A steel worm drives this wheel in the pad gearbox of a window cleaning robot, and the wheel turns a steel pinion. Heights are from the gear case's underside; the wheel's axis is the datum.

- Worm: single start, right-hand, normal module 0.8, pressure angle 20°, lead angle 10°. Its axis is 18.55 mm away, at z=15 mm. One turn of the wheel takes 40 of the worm.
- Pinion: 13 teeth, module 0.8, pressure angle 25°, shift +0.25, 12.4 mm over the tips. It ends at z=16.5 mm and turns on a 4 mm pin that goes on upwards.
- Room: a spur gear below ends at z=11 mm, and a boss of the lid starts at z=18.5 mm; radius 17.9 mm.
- Torque 0.33 N m steady, 0.66 at peak. The worm slides at 1.9 m/s, in grease.
- Two per robot, 100,000 a year.

Sliding at 1.9 m/s on steel calls for a slippery material, and acetal does this quietly with grease. At peak the teeth carry 0.66 N m / 16.2 mm = 41 N. On a 6 mm face that is about 22 MPa at the root, and half of it in steady work.

The blank is moulded with its bore, then the 40 teeth are hobbed at 10°, for a truer pitch than shrinking plastic gives. They are plain helical teeth, not hollowed to the worm, so the wheel's exact height doesn't matter.

The bore copies the pinion's teeth with 0.07 mm of play on each flank, over 4.5 mm of length. Above the pinion's end it closes to a hole for the pin, and that 1.5 mm roof rests on the pinion. A groove from above leaves a 2 mm web, and about 2 mm of rim under the teeth, so that the blank isn't 6 mm thick throughout and shrinks less. A small raised ring on top runs against the lid's boss.

The part in FreeCAD (millimetres):

```python
"""Worm wheel. It is splined on the pinion's teeth. The blank is the moulding before its own teeth are hobbed."""

import math
import FreeCAD as App
import Part
from FreeCAD import Vector

MODULE, PRESSURE_ANGLE, SPUR_ANGLE, BACKLASH, SHIFT = 0.8, 20, 25, 0.05, 0.25
GEAR_TEETH, PINION_TEETH, WHEEL_TEETH, LEAD_ANGLE = 57, 13, 40, 10
WHEEL_D = MODULE * WHEEL_TEETH / math.cos(math.radians(LEAD_ANGLE))
IDLER_ANGLE = 21 * 360 / GEAR_TEETH
WORM_Z = 15
WHEEL_T = 6
PINION_TOP = 16.5
LID_Z = 23.2
DOWEL_D = 4
ORIGIN, Z_AXIS = Vector(0, 0, 0), Vector(0, 0, 1)


def turned(*points):
    """A body of revolution about z, from the (r, z) corners of its section."""
    corners = [Vector(r, 0, z) for r, z in points]
    section = Part.Face(Part.makePolygon(corners + corners[:1]))
    return section.revolve(ORIGIN, Z_AXIS, 360)


def gear_outline(teeth, pressure_angle, shift=0.0, helix=0.0):
    """Round-rooted teeth whose flanks are arcs through three points of the involute, one of them centred on +x."""
    lean = math.cos(math.radians(helix))
    angle = math.atan(math.tan(math.radians(pressure_angle)) / lean)
    pitch = MODULE * teeth / 2 / lean
    base, root, tip = pitch * math.cos(angle), pitch - MODULE * (1.25 - shift), pitch + MODULE * (1 + shift)
    involute = lambda a: math.tan(a) - a
    half = (math.pi / 2 + 2 * shift * math.tan(angle) - BACKLASH / MODULE) / teeth + involute(angle)
    first = max(base, root + MODULE / 4)
    flank = [(r, half - involute(math.acos(base / r))) for r in (first, 0.6 * first + 0.4 * tip, tip)]
    foot, crest = flank[0][1], flank[-1][1]
    point = lambda r, a: Vector(r * math.cos(a), r * math.sin(a), 0)
    edges = []
    for k in range(teeth):
        a, b = 2 * math.pi * k / teeth, 2 * math.pi * (k + 1) / teeth
        arcs = [
            [point(r, a - h) for r, h in flank],
            [point(tip, a - crest), point(tip, a), point(tip, a + crest)],
            [point(r, a + h) for r, h in reversed(flank)],
            [point(first, a + foot), point(root, (a + b) / 2), point(first, b - foot)],
        ]
        edges += [Part.Arc(*arc).toShape() for arc in arcs]
    return Part.Wire(edges)


def pinion_outline(play=0.0):
    phase = IDLER_ANGLE - 180 + 180 / PINION_TEETH - 180 / WHEEL_TEETH
    return gear_outline(PINION_TEETH, SPUR_ANGLE, SHIFT + play / MODULE).rotated(ORIGIN, Z_AXIS, phase)


blank = False

low, high = WORM_Z - WHEEL_T / 2, WORM_Z + WHEEL_T / 2
twist = math.degrees(WHEEL_T * math.tan(math.radians(LEAD_ANGLE)) / (WHEEL_D / 2))
if blank:
    blank_r = (WHEEL_D + 2 * MODULE + 0.06) / 2
    gear = Part.makeCone(blank_r, blank_r - WHEEL_T * math.tan(math.radians(0.5)), WHEEL_T, Vector(0, 0, low))
else:
    teeth = gear_outline(WHEEL_TEETH, PRESSURE_ANGLE, helix=LEAD_ANGLE)
    sections = [teeth.rotated(ORIGIN, Z_AXIS, side * twist / 2).translated(Vector(0, 0, z))
                for z, side in ((low, -1), (high, 1))]
    gear = Part.makeLoft(sections, True, True)

gear = gear.cut(turned((8.2, high), (8.3, low + 2), (12.9, low + 2), (13.1, high)))
gear = gear.fuse(Part.makeCylinder(7.5 / 2, 0.2, Vector(0, 0, high)))

socket = Part.Face(pinion_outline(0.15)).extrude(Vector(0, 0, PINION_TOP - low)).translated(Vector(0, 0, low))
gear = gear.cut(socket)
gear = gear.cut(Part.makeCylinder((DOWEL_D + 0.15) / 2, LID_Z))

result = gear
Part.show(result)
```
